- Upright link block at the end of a sweeper's brush arm. It keeps the brush at its tilt of 6 degrees as the arm rises and falls.
- Datum: midway between the two link pins.
- Pins: 10 mm, level, 30 mm above and below the datum. Each link is a pair of plates, 20.4 mm apart, outside this part.
- Outer face: a 6 mm motor plate, 44 mm wide, meets it about 10 mm below the datum. A 6 mm upright rib runs from 6 mm below to 38 mm above. Both are mild steel.
- Load: 105 N sideways at the brush's axis, 170 mm out, plus 20 Nm from a stalled brush: 38 Nm about the upright axis. Brush unit: 7 kg.
- Road spray and grit.
- Two per machine, 100 a year.

The link plates fix one width: 20 mm leaves 0.2 mm of play on each side. That takes bright drawn bar, which is never over size and at most 0.13 mm under; hot-rolled flat can be 0.5 mm over, and then doesn't go between the plates. Across that, the bar is 30 mm, which leaves about 10 mm of steel on each side of a 10.2 mm pin hole.

Length follows from pins and rib. At 90 mm there are 15 mm beyond each pin, and the rib's upper end still has 7 mm of bar above it for the weld.

The sideways load twists the bar: 38 Nm over 0.231 × 30 × 20² mm³ gives 14 MPa in the full section, away from the pin holes. A solid bar is more than strong enough, and simpler than a welded fork.

So it is 30 × 20 mm bright drawn flat bar of S235, sawn to length and drilled twice. Motor plate and rib are welded on, then the whole is powder coated with the pin holes and the two 30 mm wide side faces masked. Powder of about 0.08 mm on both bar and links would take up 0.16 of the 0.2 mm of play. The bare steel is greased when the links go on and again at each service, as road spray washes the grease off and rust would take up the play too.

CAD program (CadQuery, mm):

```python
"""Brush head."""

import cadquery as cq

PIN_HOLE = 10.2
LINK_Z = (290, 350)
BAR = (30, 20)

low = -45
high = 45
pins = [z - sum(LINK_Z) / 2 for z in LINK_Z]

bar = (
    cq.Workplane("XY", origin=(0, 0, low))
    .rect(*BAR)
    .extrude(high - low)
    .faces("<Y")
    .workplane(origin=(0, 0, 0))
    .pushPoints([(0, z) for z in pins])
    .hole(PIN_HOLE)
)

result = bar
```
